The board holds six live M4 studs in the connection box of a 575 V motor, apart from each other and from the earthed casting below.

Datum: the board's seat and its centre.
- Seat: two earthed posts, 8 mm in diameter with M4 threads, 8 mm either side of the centre along the board. The pan-head screws have 8 mm heads.
- Studs: two rows 16 mm apart, three to a row at 16 mm pitch. Shoulders stand 14.5 mm above the seat. Each stud has a 6.5 mm body that reaches 11 mm below its shoulder and ends in a hexagon, 8 mm across flats.
- Wire lugs lie on the shoulders. On one row flat links, 8.5 mm wide, join neighbouring studs at 18.5 mm above the seat.
- A loose lug must not swing to the next stud.
- Nuts are tightened to 1.2 N m; the studs may not turn. Warm, sometimes damp air.

Production: 30,000 boards a year.

Tightening torque, heat and 575 V call for a rigid thermoset, so the board is BMC, compression moulded round the six studs. The plastic grips each hexagon, and no stud needs fitting afterwards.

The plate is 30 x 46 mm and 8 mm thick. Round each stud a drafted boss rises to 14 mm, 0.5 mm below the shoulder, so lugs clamp on brass and not on plastic. Below each stud 3.5 mm of BMC remains above the seat.

The two fixing screws are earthed, so they sit in recesses on a 5 mm web. Their heads stay well below the live shoulders.

Barriers 2 mm thick stand between neighbouring studs to stop a swinging lug. On the plain row they rise to 23 mm. On the row with links they stop at 18 mm, so the links pass over with 0.5 mm to spare. All walls draw straight up, with draft.

CAD program (FreeCAD, mm):

```python
"""Terminal board."""

from math import cos, radians, tan

import FreeCAD as App
import Part
from FreeCAD import Vector

DRAFT = 1.5
CORE_DRAFT = 3
BOARD_W, BOARD_L, BOARD_T, BOARD_H, BOARD_SCREW_SEAT, STUD_PITCH = 30, 46, 8, 14, 5, 16
BARRIER_L, BARRIER_T, BARRIER_TOPS = 9, 2, {1: 23, -1: 18}  # by row: the star's links pass over the low ones
STUD_AF, STUD_HEAD_H, STUD_BODY_D, STUD_BODY_L, STUD_THREAD_L = 8, 2.5, 6.5, 11, 13
STUD_SHOULDER, STUD_BLANK_D, STUD_NECK = BOARD_H + 0.5, 3.55, 0.8


def slope(degrees):
    return tan(radians(degrees))


def rounded_outline(width, length, radius, z):
    """A rounded rectangle about the Z axis, as a wire."""
    x, y = width / 2 - radius, length / 2 - radius
    centres = [Vector(x, y, z), Vector(-x, y, z), Vector(-x, -y, z), Vector(x, -y, z)]
    arcs = [Part.makeCircle(radius, centre, Vector(0, 0, 1), 90 * i, 90 * (i + 1))
            for i, centre in enumerate(centres)]
    edges = []
    for i, arc in enumerate(arcs):
        following = arcs[(i + 1) % 4]
        edges += [arc, Part.makeLine(arc.Vertexes[-1].Point, following.Vertexes[0].Point)]
    return Part.Wire(edges)


def pad(place, width, length, radius, amount, taper):
    """Extrudes a rounded rectangle upwards from a place, with a draft."""
    inset = amount * slope(taper)
    bottom = rounded_outline(width, length, radius, 0)
    top = rounded_outline(width - 2 * inset, length - 2 * inset, radius - inset, amount)
    return Part.makeLoft([bottom, top], True, True).translated(place)


def boss(place, diameter, height, taper=CORE_DRAFT):
    """A drafted boss, or with a negative taper a core pin, that hangs below a place."""
    return Part.makeCone(diameter / 2 + height * slope(taper), diameter / 2, height, place - Vector(0, 0, height))


def stud_places(z):
    return [Vector(x * STUD_PITCH / 2, y * STUD_PITCH, z) for x in (-1, 1) for y in (-1, 0, 1)]


def make_stud():
    """z = 0 is the shoulder that the lead's lug bears on; the hexagon lies buried in the board."""
    body = Part.makeCylinder(STUD_BODY_D / 2, STUD_BODY_L, Vector(0, 0, -STUD_BODY_L))
    neck = Part.makeCylinder(STUD_BLANK_D / 2, STUD_NECK)
    thread = Part.makeCylinder(2, STUD_THREAD_L - STUD_NECK, Vector(0, 0, STUD_NECK))
    corner = Vector(STUD_AF / 2 / cos(radians(30)), 0, -STUD_BODY_L)
    corners = [App.Rotation(Vector(0, 0, 1), 60 * i).multVec(corner) for i in range(6)]
    head = Part.Face(Part.makePolygon(corners + corners[:1])).extrude(Vector(0, 0, STUD_HEAD_H))
    return body.multiFuse([neck, thread, head]).removeSplitter()


board = pad(Vector(0, 0, 0), BOARD_W, BOARD_L, 4, BOARD_T, DRAFT)
raised = [boss(place, 11, BOARD_H - BOARD_T) for place in stud_places(BOARD_H)]
for row, top in BARRIER_TOPS.items():  # they keep a lug from swinging to the next phase
    for y in (-STUD_PITCH / 2, STUD_PITCH / 2):
        place = Vector(row * (BOARD_W - BARRIER_L - 1) / 2, y, BOARD_T)
        raised.append(pad(place, BARRIER_L, BARRIER_T, 0.6, top - BOARD_T, 1))
board = board.multiFuse(raised).removeSplitter()

for y in (-STUD_PITCH / 2, STUD_PITCH / 2):
    place = Vector(0, y, BOARD_T)
    board = board.cut(boss(place, 8.8, BOARD_T - BOARD_SCREW_SEAT, -CORE_DRAFT))
    board = board.cut(boss(place, 4.8, BOARD_T, -1))
stud = make_stud()
for place in stud_places(STUD_SHOULDER):
    board = board.cut(stud.translated(place))

result = board
Part.show(result)
```
